On the back of a milling machine's column, two plates slide up and down to tighten belts. Each is moved by an upright M10 jack screw, which needs a fixed thread on the column above the plate.
1. The column offers a milled face of cast iron, 15 mm thick.
2. The screw's axis lies 22 mm from this face, for both plates.
3. The thread's middle is 55 mm above the underside of the plate's lug. Lug and lock nuts are 25 mm high together, and rise by up to 18 mm.
4. To one side, the edge of a sliding plate passes 30 mm from the screw's axis.
5. Tightening a belt pushes the thread upward with 1,500 N. The belt slips at 900 N; with a tight side four times the slack one, the two add up to 900 x 5/3.
6. Make 400 a year.

At the top of the travel the lock nuts come within 55 - 18 - 25 = 12 mm of the thread's middle. The block is therefore 20 mm high, 10 mm each way, and 2 mm stay free. That still gives the M10 screw a thread two diameters long.

It is bolted on by two M8 screws, 14.5 mm either side of the jack screw. The push acts 22 mm out from the column, so it tries to tip the block about its upper edge, 10 mm above the screws: 1,500 x 22 / 10 = 3,300 N, or 1,650 N each. An M8 is tightened to several times that.

The block stands 32 mm out, to surround the jack screw. The M8 heads are sunk until 12 mm remain under them, so screws 25 mm long reach 13 mm into the iron. A width of 46 mm takes both heads and leaves 7 mm to the sliding plate.

The shape is a plain block, so it is milled from C45 bar.

CAD program (OpenSCAD, mm):

```openscad
// Jack block.

$fn = 96;
eps = 0.01;

CLEAR_8 = 9;  // clearance hole for M8
COLUMN_BACK = 295;
MOTOR_PAD_Y = 331;
PLATE_T = 7.94;
JACK_BLOCK = [46, 20, 32];

JACK_Y = (COLUMN_BACK + PLATE_T + MOTOR_PAD_Y) / 2;  // midway between the two plates
JACK_SCREWS = [[-14.5, 0, 12], [14.5, 0, 12]];  // at the seats of the screw heads


// A block standing on z = 0, its upright edges rounded.
module block(size, r) {
    linear_extrude(size.z)
        offset(r) offset(delta = -r)
            square([size.x, size.y], center = true);
}

// A screw hole down from the seat, with a counterbore above it.
module screw_hole(d, depth, head_d, head_depth) {
    translate([0, 0, -depth - eps])
        cylinder(d = d, h = depth + 2 * eps);
    cylinder(d = head_d, h = head_depth);
}

// A hole through the block along y.
module cross_hole(d, z, across) {
    translate([0, 0, z])
        rotate([90, 0, 0])
            cylinder(d = d, h = across + 2 * eps, center = true);
}

// the jack screw's nut, on the column, whose milled face is z = 0; on the machine y points up
module jack_block() {
    difference() {
        block(JACK_BLOCK, 2);
        for (p = JACK_SCREWS)
            translate(p)
                screw_hole(CLEAR_8, 12, 14, JACK_BLOCK.z);
        cross_hole(10, JACK_Y - COLUMN_BACK, JACK_BLOCK.y);
    }
}

jack_block();
```
